This is the end of a servo's output that the user sees: control horns push onto it and are held by a screw. It is pressed into the output gear and must never turn in it.

Heights in mm from the gear's top face:

- Gear: brass, Ø3.0 bore with a 0.1 chamfer, top face Ø4.35. Round the shank its outside is a Ø4.98 journal, which must still push into a ball bearing of 5 bore once the shaft is in.
- In that bore, the top of a plastic coupling lies at −3.65. The shaft must bear on it, as a 60 N push from the user's screwdriver goes down that way.
- Horn: its socket fits a 40-tooth straight-sided spline, Ø4.8 over the tips and Ø4.4 at the roots. The socket is 3 deep and its floor rests on the shaft's end at 3.5.
- Horn screw: M2 × 5, reaching 2.5 into the shaft.

Torque is 0.29 N m at stall, with 13 N of side pull at 5.3. The run is 100,000 a year.

The horns fix the spline, and its 40 teeth are far too fine for our hobs. Brass rod can be bought with that spline already drawn on it, so the shaft is turned from such rod and everything else is cut smaller.

The spline is left on the top 2.7 mm, with a 0.3 mm chamfer to start the horn. A plain 4.35 mm neck below it rests on the gear.

The shank is 3.01 mm across and 3.65 mm long, so its end meets the coupling. Its knurl carries the torque. The mean fit is only 0.01 mm tight, because a harder press would swell the gear round it.

The M2 thread is 4 mm deep, more than the screw's 2.5 mm. It runs 0.5 mm into the shank, where the section is weakest: 290 N mm / 4.3 mm³ = 67 MPa in torsion at stall, which brass takes easily. A countersink guides the screw in.

The part in CadQuery (millimetres):

```python
"""Spline shaft. Cut from drawn spline rod and pressed into the output gear by its knurled shank, as no hob here is this fine. The shank is drawn plain, at the knurl's mean diameter."""

import math
import cadquery as cq

CAP_H, MIDDLE_H, COVER_H, TURRET_H = 5.5, 11, 7, 4.1
LOWER_SEAM = CAP_H
UPPER_SEAM = LOWER_SEAM + MIDDLE_H
LEAD_IN = 0.3
SPIGOT_H = 0.5
DECK_TOP = UPPER_SEAM + SPIGOT_H
FACE_A = 0.7
FACE_B = 0.8
FACE_C = 1.1
WHEEL_GAP = 0.35
END_PLAY = 0.05
BREAK = 0.1
WELL_DEPTH = 0.4
THRUST_H = 0.15
WELL_FLOOR = DECK_TOP - WELL_DEPTH
Z_A = WELL_FLOOR + THRUST_H + END_PLAY
Z_B = Z_A + FACE_A + WHEEL_GAP
Z_C = Z_B + FACE_B + WHEEL_GAP
Z_OUT = Z_C + FACE_C + WHEEL_GAP
TURRET_TOP = UPPER_SEAM + COVER_H + TURRET_H
SHAFT_TOP = TURRET_TOP + 4
SPLINE_TEETH, SPLINE_D, SPLINE_ROOT_D, SPLINE_L, SPLINE_CHAMFER = 40, 4.8, 4.4, 2.7, 0.3
NECK_D = 4.35
COLLAR_H = 0.5
THREAD_D, THREAD_PITCH, THREAD_L, THREAD_SINK_D = 2, 0.4, 4, 2.4
OUTPUT_BORE = 3
INSERT_L = 4
COLLAR_TOP = TURRET_TOP + COLLAR_H
SHANK_L = COLLAR_TOP - Z_OUT - INSERT_L
SHANK_GRIP = 0.01


def polar(r, angle):
    return r * math.cos(angle), r * math.sin(angle)


def spline_points():
    """The corners of the spline's straight-sided teeth."""
    pitch = 2 * math.pi / SPLINE_TEETH
    return [polar(d / 2, (k + at) * pitch) for k in range(SPLINE_TEETH) for d, at in ((SPLINE_D, -0.1), (SPLINE_D, 0.1), (SPLINE_ROOT_D, 0.5))]


def spline_profile():
    """Radius and height along the spline shaft, whose shoulder is at 0."""
    top, shank, neck, spline = SHAFT_TOP - COLLAR_TOP, (OUTPUT_BORE + SHANK_GRIP) / 2, NECK_D / 2, SPLINE_D / 2
    return [(shank - BREAK, -SHANK_L), (shank, LEAD_IN - SHANK_L), (shank, 0), (neck, 0), (neck, top - SPLINE_L),
            (spline, top - SPLINE_L + spline - neck), (spline, top - SPLINE_CHAMFER), (spline - SPLINE_CHAMFER, top)]


top = SHAFT_TOP - COLLAR_TOP
turned = (
    cq.Workplane("XZ")
    .polyline([(0, -SHANK_L), *spline_profile(), (0, top)])
    .close()
    .revolve(360, (0, 0, 0), (0, 1, 0))
)
shaft = (
    cq.Workplane("XY")
    .polyline(spline_points())
    .close()
    .extrude(SHANK_L + top, both=True)
    .intersect(turned)
    .faces(">Z").workplane(origin=(0, 0, top))
    .cskHole(THREAD_D, THREAD_SINK_D, 90, depth=THREAD_L)
    .faces(">Z").workplane(origin=(0, 0, top))
    .hole(THREAD_D - THREAD_PITCH, THREAD_L + 2 * THREAD_PITCH)
)

result = shaft
```
